Backing for the solar cells on a satellite's wing panel.

The panel's frame is a ladder of 20 mm square aluminium tube, 3,640 mm long and 1,060 mm wide, with cross tubes up to 530 mm apart. On the backing lies a flexible sheet of cells, 3,636 x 1,056 mm and 5 kg.

What it must do:
- carry the cell sheet flat over the gaps in the frame, glued on both sides;
- insulate the cells, which run at 100 V, from the frame;
- let the supply wires reach their terminals from behind, 780 mm from the panel's inner end and 44 mm off its long middle line;
- add as little weight as possible, since all of it is launched, and on the ground the wing is too heavy for its drives' rated torque and hangs from a support frame;
- stand vacuum, sunlight and the cold of the Earth's shadow.

Four panels a year.

The frame gives the stiffness, so the backing only has to span 530 mm between tubes and insulate. A stretched film does both. I take PET, 0.125 mm thick: 3.64 x 1.06 m weighs 0.67 kg at 1,390 kg/m³, against 5 kg for the cells. A metal sheet would need insulation of its own.

The film is as large as the frame, 3,640 x 1,060 mm, so it can be glued along all four outer tubes and every cross tube. It is cut flat by laser; four a year would not pay for a die.

One 25 mm hole lies over the terminals, 780 mm from the inner end and 44 mm off the middle line, with room for two wires and a soldering tip.

The weak point is age. Sunlight attacks PET from behind, where no cells cover it, and its life in orbit is still to be tested.

The part in FreeCAD (millimetres):

```python
"""Inner skin: the film behind the cells.

x counts from the wing's root hinge, 480 mm before the panel's inner end, and y from the panel's long middle line.
The frame's side is at z = 0, and the cells' side faces up.
"""

import FreeCAD as App
import Part
from FreeCAD import Vector

CABLE_HOLE = 25
COLUMN = 140
ROW = 88
SKIN_T = 0.125
INNER_X = 480
INNER_COLUMNS = 26
INNER_W = 1060
INNER_TERMINAL = Vector(1260, ROW / 2, 0)

start, length, width = INNER_X, INNER_COLUMNS * COLUMN, INNER_W  # start, length, width
terminal = INNER_TERMINAL

sheet = Part.makeBox(length, width, SKIN_T, Vector(start, -width / 2, 0))
hole = Part.makeCylinder(CABLE_HOLE / 2, SKIN_T + 2, terminal - Vector(0, 0, 1))

result = sheet.cut(hole)
Part.show(result)
```
